Everything that lifts a plotter's pen is mounted on this piece. Datum: x from its middle, seen from the front; z from the table.
- Behind: a bracket with M3 threads at x = ±18, z = 91 and 100; a NEMA 17 motor, 0.13 kg, at z = 134.5, pilot 22, M3 on 31 square.
- In front: a guide rail from z = 75 to 125, M3 screws at z = 80 and 120.
- The motor's crank, radius 13 with a round end 6.4 across, must stop 9° below level on the right, against 7 N.
- A spring hooks on an M3 post at (-15.5, 80.5).
- A 6 mm cable is tied at x = -27, z = 132 to 151.

Room: wheels leave 44.8 of width from z = 86 to 96, and a notch 45 wide from z = 102 to 105. Paper holders below reach z = 68. The pen's lift needs 2 N. 2,000 a year, indoors.

The guide rail needs a flat seat and firm threads; the loads are only a few newtons. A 4 mm plate of 5052-H32 holds the M3 screws by six turns of thread, so the guide and the spring post need no nuts behind, where the motor and bracket sit.

The plate is 43 wide, which passes between the wheels with 0.9 on each side. It runs from z = 75, 7 above the paper holders, to 155. A tab 13.5 wide stands out at the upper left, above the wheels, with two pairs of holes for cable ties.

The pilot hole is 22.4. Between it and the upper guide thread 1.8 mm of metal remains, enough for a thread that only clamps the rail. A 2.5 mm hole at (13, 128) takes a spring pin, on which the crank's round end stops 9° below level.

The outline is laser-cut, the holes are drilled and tapped in a jig, and the plate is powder coated. The threads, the pin's hole and the guide rail's seat are masked first: a coat of some 0.1 mm would clog an M3 thread and leave the seat uneven.

The model, in build123d:

```python
"""Head plate. Here y is the height above the table, the brief's z; the rear face lies on z = 0 and the front on z = 4."""

from build123d import *

M3_CLEAR = 3.4
MOTOR_PITCH = 31
MOTOR_PILOT = 22
PILOT_HOLE = MOTOR_PILOT + 0.4
KEY_D = 2.5
TIE_HOLE = 3.2
HEAD_T = 4
HEAD_W, HEAD_BOTTOM, HEAD_TOP, HEAD_R = 43, 75, 155, 2.5
TAB_W, TAB_BOTTOM = 13.5, 125.5
HEAD_TIE_X, HEAD_TIE_PITCH, HEAD_TIE_ZS = -27, 7, (150.5, 132.5)
HEAD_SCREW_X, HEAD_SCREW_ZS = 18, (100, 91)
LIFT_Z = 134.5
GUIDE_L = 50
GUIDE_PITCH = 20
GUIDE_MIDDLE = HEAD_BOTTOM + GUIDE_L / 2
CRANK_STOP_X = 13
CRANK_STOP_Z = LIFT_Z - 6.5
POST_X = -15.5
POST_Z = 80.5


def head_plate_blank():
    w = HEAD_W / 2
    with BuildSketch() as blank:
        Polygon((-w, HEAD_BOTTOM), (w, HEAD_BOTTOM), (w, HEAD_TOP), (-w - TAB_W, HEAD_TOP), (-w - TAB_W, TAB_BOTTOM), (-w, TAB_BOTTOM), align=None)
        fillet(blank.vertices(), HEAD_R)
        with Locations((0, LIFT_Z)):
            Circle(PILOT_HOLE / 2, mode=Mode.SUBTRACT)
    return blank.sketch


HEAD_PLATE_HOLES = [(k * HEAD_SCREW_X, z, M3_CLEAR) for k in (-1, 1) for z in HEAD_SCREW_ZS] + [(HEAD_TIE_X + k * HEAD_TIE_PITCH / 2, z, TIE_HOLE) for k in (-1, 1) for z in HEAD_TIE_ZS]
HEAD_PLATE_HOLES += [(i * MOTOR_PITCH / 2, LIFT_Z + j * MOTOR_PITCH / 2, M3_CLEAR) for i in (-1, 1) for j in (-1, 1)] + [(CRANK_STOP_X, CRANK_STOP_Z, KEY_D)]
HEAD_PLATE_THREADS = [(0, GUIDE_MIDDLE - GUIDE_PITCH, 3), (0, GUIDE_MIDDLE + GUIDE_PITCH, 3), (POST_X, POST_Z, 3)]
blank = head_plate_blank()
holes = HEAD_PLATE_HOLES + HEAD_PLATE_THREADS
thickness = HEAD_T

with BuildPart() as part:
    extrude(blank, amount=thickness, dir=(0, 0, 1))
    for x, y, d in holes:
        with Locations((x, y)):
            Hole(d / 2)

result = part.part
```
